Four columns carry the cabinet of a delivery robot between its floor plate and its head plate. Design one that fits all four corners; 8,000 a year.

Heights are from the floor plate's top. The head plate's underside is at 497 mm. Both plates are 3 mm thick and have a 5.5 mm hole on the column's axis. At 295 mm a shelf's flange bears on the inner side, 10 mm from the axis, and is pulled against it from the outer side by an M4 screw. At 181 and 416 mm the outer shell's bosses meet the outer side, also 10 mm from the axis; their 4.2 mm screws come from the inner side.

A 50 N push at the robot's top puts up to 120 N of pull or thrust on each column. The shelf carries 6 kg of cargo. Leads and cargo tubs pass close by, so keep within 30 mm square.

A pull of 120 N is little for a column; what counts is square ends, a true length and two flat sides 20 mm apart. Standard 20 × 20 profile in 6063-T6 has the sides already and only needs sawing to 497 mm. No welding or bending is involved.

The profile's 4.2 mm core hole is the tapping size for M5, so both ends are threaded 16 mm deep without drilling. An M5 × 16 screw through the 3 mm plate then engages 13 mm of this thread.

Three 4.5 mm holes go straight across at 181, 295 and 416 mm, drilled in a jig. I use a profile with 6 mm slots on two faces only, and turn these to front and back. The cross screws clamp on the closed sides, where a slot's lips would give way. As every hole goes right through, the same piece serves left and right.

CAD program (CadQuery, mm):

```python
"""Upright."""

import cadquery as cq

CLEAR = {3: 3.4, 4: 4.5, 5: 5.5, 6: 6.6}
TAP_DRILL = {3: 2.5, 4: 3.3, 5: 4.2, 6: 5, 10: 8.5}
TAP_DEPTH = 16
SIDE_SCREW_Z = (510, 745)
FRAME_T = 3
FLOOR_Z = 326
SHELF_Z = 608
HEAD_Z = 826
FLOOR_TOP = FLOOR_Z + FRAME_T
UPRIGHT_L = HEAD_Z - FLOOR_TOP
SHELF_SCREW_Z = SHELF_Z + 16


def upright_outline():
    """20 x 20 profile with 6 mm slots at front and back; the cross screws clamp on its closed sides."""
    slot = [(9.5, -10), (10, -9.5), (10, -3), (8.2, -3), (8.2, -5.5), (6.6, -5.5), (3.9, -2.8), (3.9, 2.8), (6.6, 5.5), (8.2, 5.5), (8.2, 3), (10, 3), (10, 9.5), (9.5, 10)]
    return [(-y, x) for x, y in slot] + [(y, -x) for x, y in slot]


UPRIGHT_HOLES = [z - FLOOR_TOP for z in (*SIDE_SCREW_Z, SHELF_SCREW_Z)]

cross_holes = (
    cq.Workplane("YZ")
    .pushPoints([(0, z) for z in UPRIGHT_HOLES])
    .circle(CLEAR[4] / 2)
    .extrude(40, both=True)
)

result = (
    cq.Workplane("XY")
    .polyline(upright_outline())
    .close()
    .extrude(UPRIGHT_L)
    .faces(">Z")
    .workplane(origin=(0, 0, 0))
    .cboreHole(TAP_DRILL[5], 5, TAP_DEPTH)
    .faces("<Z")
    .workplane(origin=(0, 0, 0))
    .hole(5, TAP_DEPTH)
    .cut(cross_holes)
)
```
